Four of these feet carry an operator's bench of 70 kg, and forty are needed a year. Measure from the middle of the leg, with x toward the operator. The leg is a tube that covers 70 mm along x and about 30 mm across. A foundation bolt M16 stands in the concrete at x = 160. The bench's weight acts about 50 mm in front of the legs. An operator may lean with 300 N on a console 370 mm in front of them, and the bench must not tip, even before the bolts are tight. In that case one foot can carry 470 N on its front edge. Feet pass close by, and the floor is washed now and then.

The foot has to move the tipping edge forward. I make it a plate 230 x 60 mm that reaches 185 mm in front of the leg's middle and 45 mm behind. The operator's 300 N then acts 185 mm outside the edge, 56 N m, while the bench's 690 N holds it down with about 93 N m. The weakest place is at the leg's front face, 150 mm from the edge: 470 N x 150 mm / 640 mm³ = 110 MPa in 8 mm S235. A 5 mm plate would reach 280 MPa and yield. The bolt gets an 18 mm hole, well clear of the leg for a spanner. The shape is flat, so it is laser-cut, with 10 mm corner radii for the sake of shoes. It is tumbled, welded to the leg and painted.

The part in OpenSCAD (millimetres):

```openscad
// Stand shoe.

$fn = 96;

clear_16 = 18;
shoe_l = 230;
shoe_w = 60;
shoe_t = 8;
shoe_anchor = 160;
corner_r = 10;

module rectangle_rounded(l, w, r) {
    offset(r)
        square([l - 2 * r, w - 2 * r], center = true);
}

// Round holes in a sketch.
module pierce(d, points) {
    difference() {
        children();
        for (p = points)
            translate(p)
                circle(d = d);
    }
}

linear_extrude(shoe_t)
    pierce(clear_16, [[shoe_anchor, 0]])
        translate([shoe_l / 2 - 45, 0])
            rectangle_rounded(shoe_l, shoe_w, corner_r);
```
